A cane's two shafts are clamped together by turning a metal nut, and this part is the outside of that nut which the hand grips. Heights are from the nut's lower face.

1. The nut is 27.5 mm outside and 15.5 mm long.
2. Above it, the shaft's thread stays bare up to 17.5 mm and should be hidden. From there the shaft is 27 mm across, and the nut may move up 2 mm in tightening.
3. A leg passes through from below, 22 mm across when dry and up to 23 mm when damp.
4. Damp or arthritic hands turn it with up to 3 N m.
5. It should look like pale natural timber.
6. Yearly need: 150.

I turn it in beech, 31 mm across and 23 mm long. The bore over the nut is 27.6 mm, which leaves a thin glue line and 1.4 mm of wood under the flutes. That is little wood, so it is glued over the nut's whole length: 3 N m makes only about 0.16 MPa of shear there. The same bore runs on past the nut, hides the thread, and clears the 27 mm shaft by 0.3 mm a side as the nut moves up.

Below the nut, a 5.5 mm lip closes in to 23.2 mm, enough for a damp leg. For grip there are 44 lengthwise flutes, 0.3 mm deep, with a round bottom for a small upright cutter. They end at a 0.4 mm step, where the rounded nose lies below their floor and the cutter runs out into air. The flutes are milled while the piece is still solid, and the bore comes last.

The part in FreeCAD (millimetres):

```python
"""Collar, upright, with heights from its own lower end: the nut's lower face sits at COLLAR_LIP."""

import math

import FreeCAD as App
import Part
from FreeCAD import Vector

COLLAR_L = 23
COLLAR_D = 31
COLLAR_ENDS_D = (27, 30.5)
COLLAR_BAND = (7, 19)
COLLAR_STEP = 0.4  # the flutes end at this step, down to the plain nose
COLLAR_NOSE_R = 12
COLLAR_LIP = 5.5
FLUTES = 44
FLUTE_R = 2  # round-bottomed for an upright cutter
FLUTE_DEPTH = 0.3
NUT_D = 27.6
NUT_NOSE_BORE = 23.2

r, (low, high) = COLLAR_D / 2, COLLAR_BAND
nose = Vector(COLLAR_ENDS_D[0] / 2, 0, 0)
step = Vector(r - COLLAR_STEP, 0, low - COLLAR_STEP)
back = Vector(COLLAR_ENDS_D[1] / 2, 0, COLLAR_L)

outline = Part.makePolygon([
    nose,
    Vector(NUT_NOSE_BORE / 2, 0, 0),
    Vector(NUT_NOSE_BORE / 2, 0, COLLAR_LIP),
    Vector(NUT_D / 2, 0, COLLAR_LIP),
    Vector(NUT_D / 2, 0, COLLAR_L),
    back,
    Vector(r, 0, high),
    Vector(r, 0, low),
    step,
])

chord = nose - step
sagitta = COLLAR_NOSE_R - math.sqrt(COLLAR_NOSE_R**2 - (chord.Length / 2) ** 2)
bulge = Vector(-chord.z, 0, chord.x).normalize() * sagitta
nose_arc = Part.Arc(step, (step + nose) * 0.5 + bulge, nose).toShape()

profile = Part.Face(Part.Wire(outline.Edges + [nose_arc]))
collar = profile.revolve(Vector(0, 0, 0), Vector(0, 0, 1), 360)

flute = Part.makeCylinder(FLUTE_R, COLLAR_L, Vector(r - FLUTE_DEPTH + FLUTE_R, 0, 0))
flutes = [flute.rotated(Vector(0, 0, 0), Vector(0, 0, 1), i * 360 / FLUTES) for i in range(FLUTES)]

result = collar.cut(flutes)
Part.show(result)
```
